People near a robot arm must see its state from all sides. A green light ring is wanted on the last joint, round a push button that has LEDs in it. Datum: a step on the collar beneath, z outward.

- Collar: step 79 mm across at z = 0; above it a spigot of 74.94 mm, 3 mm high, with three screw holes in its top that the ring should cover.
- Joint housing below: 80 mm across.
- Button: body 45.8 mm; a rim 49.8 mm across lies from z = 14 to 16. It screws into the collar.
- The ring must come off for access to the collar's screws once the button is out.
- Hands may touch it: no sharp outer edges.
- One per arm, 100 a year.

The button already screws into the collar, so its rim can clamp the ring, and the ring needs no fixings of its own. Unscrew the button and the ring lifts off.

It is turned from green acrylic, which passes the LEDs' light. At 100 a year a mould would not pay.

Outside it is 80 mm across, like the housing, and 16 mm high. The top slopes down over 6 mm from a 58 mm circle to the side, with R4 where they meet. A square lower outer edge would stand out 0.5 mm past the collar's 79 mm step, where a hand can catch it, and would miss the need for no sharp outer edges. So that edge has a 0.5 mm chamfer, which brings it in to the step's 79 mm. Below, a 75 mm recess slips over the spigot with 0.06 mm of play, which centres the ring and leaves a wall of 2.5 mm, and 2 mm at its chamfered foot. The inside rises as a cone to a 46 mm bore for the button's body, and covers the collar's screw holes.

At the top a 50 mm seat, 2 mm deep, takes the button's rim, so that the two finish flush.

The part in build123d (millimetres):

```python
"""Light ring. z points outward; the collar's step, the brief's z = 0, lies at z = 61 here."""

import math
from dataclasses import dataclass
from build123d import *

LAMP_Z, LAMP_TOP, LAMP_BUTTON = 64, 77, 46
BEZEL = 2
PILOT = 1.5  # depth of the registers in a drive
SPRING_GAP, AIR_GAP, BOARD, BOARD_POST = 1, 0.5, 1.6, 5
FRONT_LIP, REAR_LIP, BRAKE_SPIGOT = 1, 1.5, 1  # what holds the outer rings of a rotor's bearings


@dataclass(frozen=True)
class Joint:
    """One size of arm joint. z runs along its axis from the branch toward the cap, x along the branch."""

    name: str
    end_d: float  # barrel at its output end, branch and band
    crown_d: float
    front: float  # output end
    top: float  # cap's face
    rim: float  # slanted face between housing and cap
    slant: float
    branch: float
    band: float
    collar_d: float
    cap_circle: float
    cap_m: float
    cove: tuple  # in the cap's face: its circle, and the diameter of its section
    wall: float
    rim_bore: float
    o_ring: float
    spigot_d: float
    way_d: float  # cable way through a socket's floor
    dowel: tuple  # diameter, radius
    radial: tuple  # a collar's set screws: thread, length
    screws: int  # in each ring of screws
    flange_d: float
    bolt_circle: float
    gear_m: float
    gear_dowel: float
    pilot_d: float
    race_d: float  # inner ring of the output bearing
    nose: float  # the outer ring's depths: nose, flange
    ring: float
    spline: float  # circular spline's flange
    out_circle: float
    out_m: float
    out_dowel: tuple  # diameter, circle, first angle
    cup_d: float
    cup_circle: float
    cup_m: float
    gear_z: float  # back of the circular spline
    teeth: float  # face width
    can_m: float
    stator_d: float
    rotor_d: float
    carrier_d: float
    stack: float
    bearing: tuple  # bore, outside, width, inner ring's outside
    seal: float  # width of both lip seals
    shaft_bore: float
    tube: tuple  # outside, bore, collar
    nut: tuple  # thread, outside, seat of the encoder ring
    brake: tuple  # outside, depth
    post_circle: float
    post_m: float
    board_d: float
    core: float  # of motor lead and harness, over the insulation: 1.5 and 0.5 mm2
    bundle: tuple  # the circle of the harness's cores in the hollow shaft, and the radius of its sleeve's flare
    notch: float  # the leads' way through shield and boards
    plug: tuple  # of a power plug: pitch, width, mouth from the axis on the shaft's and on the branch's side
    motor_plug: tuple  # its mouth from the board's notch, and its pitch
    lengths: tuple  # of the gear, can, cup, output and brake screws

    pitch = property(lambda j: j.branch + j.band + j.front)  # from one axis to the next branch
    ring_z = property(lambda j: j.nose + j.ring - j.front)  # back of the output bearing
    seat_z = property(lambda j: j.ring_z + j.spline)
    race_z = property(lambda j: -j.front - 1 - PILOT)  # face of the inner ring
    cup_z = property(lambda j: j.ring_z + 1 - PILOT)  # face of the flexspline's boss
    floor_z = property(lambda j: j.gear_z + j.seal + j.bearing[2])  # floor of the motor can
    spring_z = property(lambda j: j.gear_z - PILOT + j.seal + FRONT_LIP)
    bearing_z = property(lambda j: (j.spring_z + SPRING_GAP, j.shield_z + REAR_LIP))  # the floating one and the fixed one
    stack_z = property(lambda j: j.floor_z + 5)
    shield_z = property(lambda j: j.stack_z + j.stack + 5)
    brake_z = property(lambda j: j.bearing_z[1] + j.bearing[2] + BRAKE_SPIGOT)
    encoder_z = property(lambda j: j.brake_z + j.brake[1] + AIR_GAP)
    reader_z = property(lambda j: j.encoder_z + 2 + AIR_GAP)
    output_ring_z = property(lambda j: j.reader_z + BOARD + AIR_GAP)
    board_z = property(lambda j: j.reader_z + BOARD + BOARD_POST)
    rim_plane = property(lambda j: Plane.XY.offset(j.rim).rotated((0, -j.slant, 0)))
    socket = property(lambda j: Plane((j.branch, 0, 0), (0, 0, -1), (1, 0, 0)))  # root of the branch's collar


SMALL = Joint(
    "Small", end_d=77, crown_d=80, front=54, top=56, rim=35, slant=8, branch=45, band=14.5, collar_d=74, cap_circle=67, cap_m=2.5, cove=(64, 8),
    wall=4.5, rim_bore=61, o_ring=72, spigot_d=58, way_d=42, dowel=(3, 25.5), radial=(6, 10), screws=6,
    flange_d=72, bolt_circle=66, gear_m=3, gear_dowel=3, pilot_d=60, race_d=46, nose=4, ring=8, spline=5, out_circle=36, out_m=4, out_dowel=(4, 27, 30),
    cup_d=43, cup_circle=20, cup_m=4, gear_z=-14, teeth=7, can_m=2.5, stator_d=50, rotor_d=30, carrier_d=22, stack=14,
    bearing=(17, 26, 5, 19.9), seal=3, shaft_bore=12.6, tube=(12, 9, 14), nut=(15, 22.4, 21.4), brake=(42, 8), post_circle=49, post_m=2.5,
    board_d=58, core=1.4, bundle=(3.6, 3.5), notch=7, plug=(2, 10.4, 9, 20), motor_plug=(8, 2.5), lengths=(20, 45, 10, 12, 10))


def contour(points):
    """The corners of a closed outline, as (u, v, middle of the arc that leads there or None).
    A third number breaks that corner: positive a chamfer, negative a radius."""
    out = []
    for k, (u, v, *size) in enumerate(points):
        if not size or not size[0]:
            out.append((u, v, None))
            continue
        here = Vector(u, v)
        a, b = ((Vector(*points[n % len(points)][:2]) - here).normalized() for n in (k - 1, k + 1))
        half = math.radians(a.get_angle(b)) / 2
        leg = size[0] if size[0] > 0 else -size[0] / math.tan(half)
        middle = here + (a + b).normalized() * (-size[0] * (1 / math.sin(half) - 1))
        start, end = here + a * leg, here + b * leg
        out += [(start.X, start.Y, None), (end.X, end.Y, (middle.X, middle.Y) if size[0] < 0 else None)]
    return out


def outline(points, plane=Plane.XY):
    """A sketch of one closed outline."""
    corners = contour(points)
    with BuildSketch(plane) as sketch:
        with BuildLine():
            for (u0, v0, _), (u, v, middle) in zip(corners[-1:] + corners, corners):
                if middle:
                    ThreePointArc((u0, v0), middle, (u, v))
                elif math.hypot(u - u0, v - v0) > 1e-6:
                    Line((u0, v0), (u, v))
        make_face()
    return sketch.sketch


def radii(profile):
    return [(d / 2, *rest) for d, *rest in profile]


def turn(profile, plane=Plane.XY, mode=Mode.ADD):
    """Revolves a profile of (diameter, height, corner) about the plane's normal."""
    section = outline(radii(profile), Plane(plane.origin, plane.x_dir, -plane.y_dir))
    revolve(section, Axis(plane.origin, plane.z_dir), mode=mode)


def drill(holes):
    """Cuts holes from the piece in work. Threads are plain, at their major diameter."""
    cutters = []
    for h in holes:
        side = [(h.d, -0.6)]
        if h.tap:
            side = [(h.tap, -0.6), (h.tap, h.thread), (h.d, h.thread)] if h.blind else [(h.tap, -0.6)]
        elif h.sink:
            side = [(h.sink, -0.6), (h.sink, 0), (h.d, (h.sink - h.d) / 2)]
        elif h.spot:
            side = [(h.spot[0], -0.6), h.spot, (h.d, h.spot[1])]
        end = [(h.d, h.depth), (0, h.depth + 0.3 * h.d)] if h.blind else [(side[-1][0], h.depth + 0.1), (0, h.depth + 0.1)]
        section = Face(Wire.make_polygon([(d / 2, 0, z) for d, z in [(0, -0.6), *side, *end]]))
        cutters.append(Solid.revolve(section, 360, Axis.Z).moved(Plane(h.at, z_dir=h.along).location))
    if cutters:
        add(cutters, mode=Mode.SUBTRACT)


def rim_d(j):
    return j.crown_d - 1


def light_ring_profile(j=SMALL):
    """It covers the collar's screws, and lifts off once the button is unscrewed."""
    d, seat = j.crown_d, LAMP_TOP - BEZEL
    return [(LAMP_BUTTON + 4, LAMP_TOP), (d - 22, LAMP_TOP), (d, LAMP_TOP - 6, -4), (d, LAMP_Z - 3, 0.5), (rim_d(j) - 4, LAMP_Z - 3), (rim_d(j) - 4, LAMP_Z + 3),
            (LAMP_BUTTON, LAMP_TOP - 5), (LAMP_BUTTON, seat), (LAMP_BUTTON + 4, seat)]


profile = light_ring_profile()
holes = ()

with BuildPart() as piece:
    turn(profile)
    drill(holes)

result = piece.part
```
